A crown moulding runs round the top of a desk hutch. At each front corner it wraps a block that is 66 mm wide and stands 20 mm forward. This part is the piece across the block's face. Settle the section here, because the rest of the crown will be run to it.

From the top of the hutch downwards: the block's face is flat for 198 mm, and the front rail between the blocks for 124 mm. Door tops lie 126.5 mm down and swing out underneath. At both ends of this piece the moulding turns back by 90° round the block. The crown may stand out by 45 mm at most.

People see it from below and in front, next to a credenza with classical detail in chestnut-brown wood. 800 a year.

The section is 103 mm high and stands out 40 mm. That leaves 23.5 mm between the crown and the door tops, and a flat back that is fully supported by both rail and block.

Seen from below, the shape grows outwards: small steps and a bead at the foot, then a cove that runs from 12 to 34 mm out, then a square cap 16 mm high. The foot is 5 mm thick, so it doesn't end in a weak edge.

Both ends are mitred at 45° for outside corners. The piece is 66 mm long at the back, to match the block, and 66 + 2·40 = 146 mm at the cap.

It is solid cherry, moulded in long sticks. So short a piece is hard to hold at a saw, so the first mitre is cut on the end of the stick, and the piece is then parted while the stick is clamped. Glue holds the back and both mitres.

CAD program (CadQuery, mm):

```python
"""Corner crown. z = 0 is its foot, 103 mm below the top of the hutch; y = 0 is its back, and +y points forward from the block."""

import cadquery as cq

BLOCK = 66
CROWN, OVERHANG, CAP = 103, 40, 16

crown = (
    cq.Workplane("YZ")
    .moveTo(0, 0)
    .lineTo(5, 0)
    .lineTo(5, 6)
    .threePointArc((6.5, 10), (10, 12))
    .lineTo(10, 14)
    .lineTo(12, 14)
    .threePointArc((16.5, 18.5), (12, 23))
    .lineTo(12, 26)
    .threePointArc((16, 57), (34, 85))
    .lineTo(34, CROWN - CAP)
    .lineTo(OVERHANG, CROWN - CAP)
    .lineTo(OVERHANG, CROWN)
    .lineTo(0, CROWN)
    .close()
    .extrude(BLOCK / 2 + 2 * OVERHANG, both=True)
)

# Plan of the stick, mitred at 45 degrees for an outside corner at each end
plan = (
    cq.Workplane("XY")
    .polyline([
        (-BLOCK / 2, 0),
        (BLOCK / 2, 0),
        (BLOCK / 2 + OVERHANG, OVERHANG),
        (-BLOCK / 2 - OVERHANG, OVERHANG),
    ])
    .close()
    .extrude(CROWN)
)

result = crown.intersect(plan)
```
